- Upright hinge spindle that turns a ball-sweeping arm on a toy car. One shape must serve left and right.
- Heights are from the floor, on the hinge axis.
- Lower bearing: bore 7 mm at z 29.2, tapering to 6.8 mm at z 19.2.
- Drive: a 36-tooth gear with a 5.6 mm bore, z 30.8 to 34.8, loose on the spindle. Its underside has six dog pockets 0.6 mm deep between radii 5.6 and 7.6, with 30 degree flanks. A spring presses it down with 14 N, and it rises 0.6 mm to skip.
- Arm: socket 5.4 mm across with flats 4.3 apart, z 38.8 to 48, held by an ST2.2 screw from above.
- Fixed stops below z 29, at radii 3.5 to 7.8, end the swing after 148.5 degrees.
- Torque at skipping: 0.09 N m.
- Greased, indoors. 60,000 a year.

The spindle is bearing, clutch half and stop in one, so it has to slide well and take knocks: acetal, moulded, with the parting at its flange.

That flange is 15.6 mm across and 1.5 mm thick, just under the gear. Six dogs on its top face enter the gear's pockets. A lug 3.6 mm wide and 3 mm deep hangs beneath it to meet the stops. At 0.09 N m and 6.25 mm radius it takes 14 N. It is symmetrical about its own line, so the same piece works on both sides.

Below, a journal that tapers from 6.8 mm runs in the bearing, cored to 3.8 mm to keep the wall even. Above, the shaft is 5.5 mm through the gear, then 5.3 mm with flats 4.2 mm apart for the arm. Taken as a 4.2 mm round bar, that end sees about 6 MPa of shear. A pilot hole in its top takes the arm's screw.

The model, in CadQuery:

```python
"""Arm spindle. The arm's gear drives it by the dogs on its flange; the lug that meets the stops lies along +x"""

import math
import cadquery as cq

RIB_DRAFT = 0.6
WALL = 1.5
PLAY = 0.2  # of moulded running fits, on the diameter
SMALL_PILOT = 1.75
DOGS = 6
DOG_H = 0.6
DOG_TIP = 0.6
DOG_FLANK = 30
SPINDLE_D = 6.8
SPINDLE_Z = (16.5, 48)
SPINDLE_TOP = 5.5
SPINDLE_FLATS = 4.2
LEVER_R = (5, 7.5)
LEVER_W = 3.6
LEVER_H = 3
ARM_GEAR_Z = (30.8, 34.8)
ARM_FLANGE = 15.6
ARM_DOGS = (5.6, 7.6)
JOURNAL_Z = 38.8


def tan(degrees):
    return math.tan(math.radians(degrees))


def boss(z0, z1, d):
    """Round boss of diameter d at z0, which narrows toward z1."""
    h = abs(z1 - z0)
    cone = cq.Solid.makeCone(
        d / 2, d / 2 - h * tan(RIB_DRAFT), h, cq.Vector(0, 0, z0), cq.Vector(0, 0, z1 - z0)
    )
    return cq.Workplane(obj=cone)


def pilot(z0, z1, d):
    """Tapered hole for a tapping screw, which enters at z0."""
    return boss(z0, z1, d + 0.1)


def drafted(x0, x1, width, z0, z1):
    """A rectangle, true to size at z0, narrowing toward z1."""
    return (
        cq.Workplane("XY", origin=((x0 + x1) / 2, 0, z0))
        .rect(x1 - x0, width)
        .extrude(z1 - z0, taper=RIB_DRAFT)
    )


def flatted(z0, z1, d, flats):
    wide = d + 1
    return boss(z0, z1, d).intersect(drafted(-wide / 2, wide / 2, flats, z0, z1))


def dog(radii, floor):
    """A clutch's face tooth, which stands on a flange and enters the gear above it."""
    root, tip, top = DOG_TIP / 2 + DOG_H / tan(DOG_FLANK), DOG_TIP / 2, floor + DOG_H
    return (
        cq.Workplane("YZ", origin=(radii[0], 0, 0))
        .polyline([(-root, floor), (root, floor), (tip, top), (-tip, top)])
        .close()
        .extrude(radii[1] - radii[0])
    )


FLANGE_Z = ARM_GEAR_Z[0] - WALL

low, top = SPINDLE_Z
part = boss(FLANGE_Z, ARM_GEAR_Z[0], ARM_FLANGE)
tooth = dog(ARM_DOGS, ARM_GEAR_Z[0])
for i in range(DOGS):
    part = part.union(tooth.rotate((0, 0, 0), (0, 0, 1), i * 360 / DOGS))

result = (
    part.union(drafted(*LEVER_R, LEVER_W, FLANGE_Z, FLANGE_Z - LEVER_H))
    .union(boss(FLANGE_Z, low, SPINDLE_D))
    .union(boss(ARM_GEAR_Z[0], JOURNAL_Z, SPINDLE_TOP))
    .union(flatted(JOURNAL_Z, top, SPINDLE_TOP - PLAY, SPINDLE_FLATS))
    .cut(boss(low, FLANGE_Z, 3.8))
    .cut(pilot(top, JOURNAL_Z, SMALL_PILOT))
)
```
